- Shuts one end of a vacuum gripper's chamber.
- Chamber: an aluminium profile, 130 × 45 mm outside, about 120 × 33 inside, with M5 threads 12 deep in its corners on 117 × 32.
- Between them lies a rubber gasket with the profile's outline, 1 mm free and 0.8 squeezed.
- Vacuum of 0.6 bar, on and off ten times a minute.
- This end passes close to stacked cartons: nothing may stand out from the face, and no sharp corners.
- Has to come off for cleaning.
- 120 a year; visible, so the finish should match the anodised profile.

Vacuum asks little of this plate: 0.06 MPa on 120 × 33 is about 240 N, pushing it onto its gasket. Across the 33 mm span a 6 mm plate sees under 2 MPa.

The thickness comes from the screws instead. Nothing may stand out, so the four M5 are countersunk, and their heads take 3.1 mm. With 6 mm nearly as much again is left under them. That isn't enough to press a solid rubber gasket evenly: squeezed by 0.2 mm it takes at least 1 MPa, or 12 N/mm on the profile's two 6 mm walls, which would bow the plate about 0.5 mm between screws 117 mm apart. The middle of the long sides would hardly be pressed, and could leak. So I ask the gasket's designer for closed-cell sponge rubber, 1 mm thick and with the same outline and holes, which takes about 0.1 MPa: the plate then bows 0.05 mm, and 0.15 mm of the squeeze is left. Nothing stops the screws at 0.8 mm, so each gets a quarter turn once the plate touches the gasket, which is 0.2 mm on an M5. So soft a gasket won't keep them tight, so they go in with medium threadlocker, fresh after each cleaning. M5 × 16 screws then reach 9 mm into the profile.

The outline repeats the profile's 130 × 45 with 1.5 mm corners. At 6.5 mm from the edge, a head of 11.2 leaves 0.9 mm of face beside it, which is as near as I would go. I cut it by laser from 6061 plate, drill and countersink it, tumble off the edges and anodise it like the body.

CAD program (CadQuery, mm):

```python
"""Gripper end plate."""

import cadquery as cq

CLEAR = {3: 3.4, 4: 4.5, 5: 5.5, 6: 6.6, 8: 9, 10: 11, 12: 13.5}
SUNK = 2.24  # head of ISO 10642 over its thread
PLENUM = (130, 274, 45)
PLENUM_BOSS = 13
END_PLATE = 6  # for a gasket of closed-cell sponge; on solid rubber it would bow too far

END_HOLES = (PLENUM[0] - PLENUM_BOSS, PLENUM[2] - PLENUM_BOSS)


def make_gripper_end_plate():
    return (
        cq.Workplane("XY")
        .box(PLENUM[0], PLENUM[2], END_PLATE, centered=(True, True, False))
        .edges("|Z")
        .fillet(1.5)
        .faces(">Z")
        .workplane(origin=(0, 0, END_PLATE))
        .rarray(*END_HOLES, 2, 2)
        .cskHole(CLEAR[5], SUNK * 5, 90)
    )


result = make_gripper_end_plate()
```
